- One of three equal segments that hold the magnets of a linear motor in a row and close their magnetic circuit from below.
- Datum: middle of the seat under the segment, x along travel, mm.
- Seat: channel 58 wide; M4 threads at x ±35 and ±105, y ±23.5; 3 mm dowels at x ±90, y −23.5.
- Magnets: 28 blocks, 36 × 8 × 3, square-cornered, at pitch 10, turned 5° from square. Their tops must lie 6.4 above the seat.
- Segments follow at pitch 280. Poles alternate across the joints, so a reversed segment would be wrong.
- The moving core passes 1 mm above the magnets and pulls with about 700 N. The gap field peaks near 0.85 T.
- Dry indoor air.
- 1,500 a year.

Closing the magnetic circuit calls for steel. The plate carries 0.85 × 10 / π = 2.7 T·mm of flux; through the 3.4 mm left under a magnet that is 0.8 T, well below saturation.

I laser-cut S235 and grind both faces to 3.8 mm, because this thickness sets the air gap. Nickel keeps rust off.

- **Seats:** milled 0.4 deep and 8.1 wide, they fix each magnet's pitch and angle. They are 38.6 long so that square magnet corners clear the 1.6 mm corner radius; at 37 they would foul.
- **Ends:** cut parallel to the magnets and 0.2 short of the pitch, so no magnet crosses a joint.
- **Dowels:** a round hole and a slot, both along one edge, so the plate drops on one way round only.
- **Screws:** eight 4.5 mm holes outside the magnet row.

The model, in CadQuery:

```python
"""Magnet plate."""

import math
import cadquery as cq

CLEARANCE = {2.5: 2.9, 3: 3.4, 4: 4.5, 5: 5.5}
LEAD_IN = 0.3  # chamfer at the mouth of a dowel hole
DOWEL_SLIP, DOWEL_SLOT = 0.03, 1  # what drops over two dowels has an oversize hole and a slot this much longer
POLE = 10  # pole pitch
SKEW = 5  # degrees, one cogging period across the core
SEGMENT_POLES = 28
SEGMENT_W, SEGMENT_T, SEGMENT_GAP = 57, 3.8, 0.2  # ground from 4 mm plate
SEGMENT_SCREW_PITCH, SEGMENT_SCREW_Y = 70, 23.5
SEGMENT_DOWEL_D = 3
SEGMENT_DOWEL_PITCH = 180
MAGNET_SEAT_W, MAGNET_SEAT_L, MAGNET_SEAT_R, MAGNET_SEAT_DEEP = 8.1, 38.6, 1.6, 0.4  # a milled seat sets each magnet's pitch and skew
SEGMENT_L = SEGMENT_POLES * POLE
SIDES = (-1, 1)


def row(pitch, count, middle=0):
    return [middle + (k - (count - 1) / 2) * pitch for k in range(count)]


SEGMENT_SCREWS = [(x, s * SEGMENT_SCREW_Y) for s in SIDES for x in row(SEGMENT_SCREW_PITCH, 4)]
SEGMENT_DOWELS = [(x, -SEGMENT_SCREW_Y) for x in row(SEGMENT_DOWEL_PITCH, 2)]  # hole, slot
MAGNET_XS = row(POLE, SEGMENT_POLES)  # north is up at the end with the round dowel hole, and alternates from there


def dowel_slot(d, deep):
    """The room of a slot along x for the second dowel, with its mouth at z = 0."""
    width = d + DOWEL_SLIP
    mouth = width + 2 * LEAD_IN
    room = cq.Workplane("XY").slot2D(DOWEL_SLOT + width, width).extrude(deep)
    lead_in = cq.Workplane("XY").slot2D(DOWEL_SLOT + mouth, mouth).extrude(LEAD_IN, taper=45)
    return room.union(lead_in)


def skewed(length, width):
    """Corners of a plate whose ends lie along the skewed magnets."""
    lean = width / 2 * math.tan(math.radians(SKEW))
    return [(-length / 2 + lean, -width / 2), (length / 2 + lean, -width / 2), (length / 2 - lean, width / 2), (-length / 2 - lean, width / 2)]


slot = dowel_slot(SEGMENT_DOWEL_D, SEGMENT_T).translate((*SEGMENT_DOWELS[1], 0))

seat = (
    cq.Workplane("XY", origin=(0, 0, SEGMENT_T - MAGNET_SEAT_DEEP))
    .rect(MAGNET_SEAT_W, MAGNET_SEAT_L)
    .extrude(MAGNET_SEAT_DEEP)
    .edges("|Z")
    .fillet(MAGNET_SEAT_R)
    .rotate((0, 0, 0), (0, 0, 1), SKEW)
)
seats = (
    cq.Workplane("XY")
    .pushPoints([(x, 0) for x in MAGNET_XS])
    .eachpoint(lambda loc: seat.val().moved(loc))
)

plate = (
    cq.Workplane("XY")
    .polyline(skewed(SEGMENT_L - SEGMENT_GAP, SEGMENT_W))
    .close()
    .pushPoints(SEGMENT_SCREWS)
    .circle(CLEARANCE[4] / 2)
    .extrude(SEGMENT_T)
    .cut(seats)
    .faces("<Z")
    .workplane(origin=(*SEGMENT_DOWELS[0], 0))
    .cskHole(SEGMENT_DOWEL_D + DOWEL_SLIP, SEGMENT_DOWEL_D + 2 * LEAD_IN, 90)
    .cut(slot)
)

result = plate
```
